- Shuts in two thin aerial leads on the back of a printed aerial holder on a drone.
- Datum: the middle of the holder's flat rear face, level with the shelf it hooks onto.
- The leads lie in a channel 8 mm wide in that face. They enter it above the datum and leave through the holder 6 to 11 mm below. The channel must be closed from the datum down.
- M3 screws go through the holder 13 mm either side of the middle, 24 mm below the datum.
- Two 3 mm aerials leave the face 23.9 mm either side, 11.4 mm down, and lean outward. They must stay free.
- The face ends 30 mm below the datum.
- Load: air flow and vibration only. Outdoors.
- Ten pieces a year.

The screws sit low and the channel runs above them, so the upper 24 mm of the cover has no screw and must stay flat by itself. A 2.5 mm plate of 6061-T6 does that without a rib or fold. It is laser-cut, tumbled and anodised; ten flat pieces need nothing more.

The plate is 38 mm wide. It overlaps the channel by 15 mm on each side, leaves 6 mm from each screw to the edge, and stops about 3 mm short of the aerials where they leave the face.

It is 30 mm high, from the datum to the holder's lower end. The channel's mouth stays open above it, so the leads can be laid in first and covered afterwards. The holes are 3.4 mm for M3, and the corners are rounded to 2 mm.

CAD program (build123d, mm):

```python
"""Aerial cover."""

from build123d import *

PLATE = 2.5
M3_CLEAR = 3.4
AERIAL_DROP = 30
AERIAL_COVER = (38, 30)
AERIAL_COVER_SCREW = (13, -24)

with BuildPart() as cover:
    with BuildSketch():
        with Locations((0, AERIAL_COVER[1] / 2 - AERIAL_DROP)):
            RectangleRounded(*AERIAL_COVER, 2)
        with Locations(*[(s * AERIAL_COVER_SCREW[0], AERIAL_COVER_SCREW[1]) for s in (-1, 1)]):
            Circle(M3_CLEAR / 2, mode=Mode.SUBTRACT)
    extrude(amount=PLATE)

result = cover.part
```
